Design the cover for the rear hatch of a firefighting robot's hull, over the electronics. The hatch is 225 long and 456 wide in a steel rim 8 thick.

Datum: the hull's rear face and centreline. The opening runs from 48 to 273 ahead of the rear face. The rim is tapped M6 at 18 places, right through into the hull. Two rows across, 16 and 285 ahead of the rear face, each have holes at 0, ±81.3, ±162.7 and ±244. Between them, at ±244, are two more holes a side, evenly spaced at 89.7. A rubber gasket 2 thick is to be squeezed to 1.6. The hull is 520 wide, and the neighbouring cover begins 303 ahead of the rear face.

It must keep out hose jets (IP65). Crews drag hoses over it and lift it off by hand. Near a fire it may run 60 °C hotter than when it was fitted. 60 a year.

This is a flat plate whose work is to press a gasket evenly and to be lifted by one person. I use 4 mm 5052 aluminium sheet, laser-cut, 301 × 520. It weighs about 1.7 kg; steel of that thickness would be nearly three times as heavy. It ends flush with the hull and leaves 2 mm to the next cover.

The 18 screws stand at most 90 mm apart, so the plate has only short spans over the gasket. Their holes are 7 mm for M6. Aluminium grows more than the steel rim: 488 × 11 × 10⁻⁶ × 60 = 0.3 mm across the outer rows, and the half millimetre round each screw takes that up. Water can pass a screw's head and run down its thread into the hull, behind the gasket, so the screws go in with thread lock, fresh each time, which seals the threads.

The upper edge is rounded to 2 mm all round on the router. Hoses then slide over it, hands are safe on top, and paint holds where a sharp edge would shed it. The lower edge, which fingers take when the plate is lifted off, would be square and sharp as the laser leaves it, so a 0.3 mm chamfer breaks it all round before painting. No handle or rib stands up to catch a hose.

The model, in OpenSCAD:

```openscad
// Rear lid. x runs toward the tail, with the hull's rear face at x = 840; y = 0 is the centreline, and z = 0 the underside.

$fn = 96;

SIDES = [-1, 1];
HULL_Y = 260;
HULL_REAR = 840;
LID_T = 4;
SEAM_X = 538;
LID_EDGE = 16;
LID_ROUND = 2;  // upper edge and upright corners
EDGE_BREAK = 0.3;  // chamfer on the lower edge, which fingers take
SCREW_HOLE = 7;
eps = 0.01;

// from, to, screws along a side
start = SEAM_X + 1;
stop = HULL_REAR;
count = 4;

function lid_screws() =
    let (first = start + LID_EDGE, last = stop - LID_EDGE, y = HULL_Y - LID_EDGE)
    concat(
        [for (k = [0 : count - 1], side = SIDES) [first + (last - first) * k / (count - 1), side * y]],
        [for (x = [first, last], k = [-2 : 2]) [x, k * y / 3]]
    );

module drill(places, diameter, depth) {
    for (p = places)
        translate([p[0], p[1], -eps])
            cylinder(d = diameter, h = depth + 2 * eps);
}

// One corner of the lid: chamfered below, rounded above
module lid_corner() {
    rotate_extrude()
        polygon(concat(
            [[0, 0], [LID_ROUND - EDGE_BREAK, 0], [LID_ROUND, EDGE_BREAK]],
            [for (k = [0 : $fn / 4])
                let (a = k * 360 / $fn)
                [LID_ROUND * cos(a), LID_T - LID_ROUND + LID_ROUND * sin(a)]]
        ));
}

module lid_blank() {
    hull()
        for (x = [start + LID_ROUND, stop - LID_ROUND], side = SIDES)
            translate([x, side * (HULL_Y - LID_ROUND), 0])
                lid_corner();
}

difference() {
    lid_blank();
    drill(lid_screws(), SCREW_HOLE, LID_T);
}
```
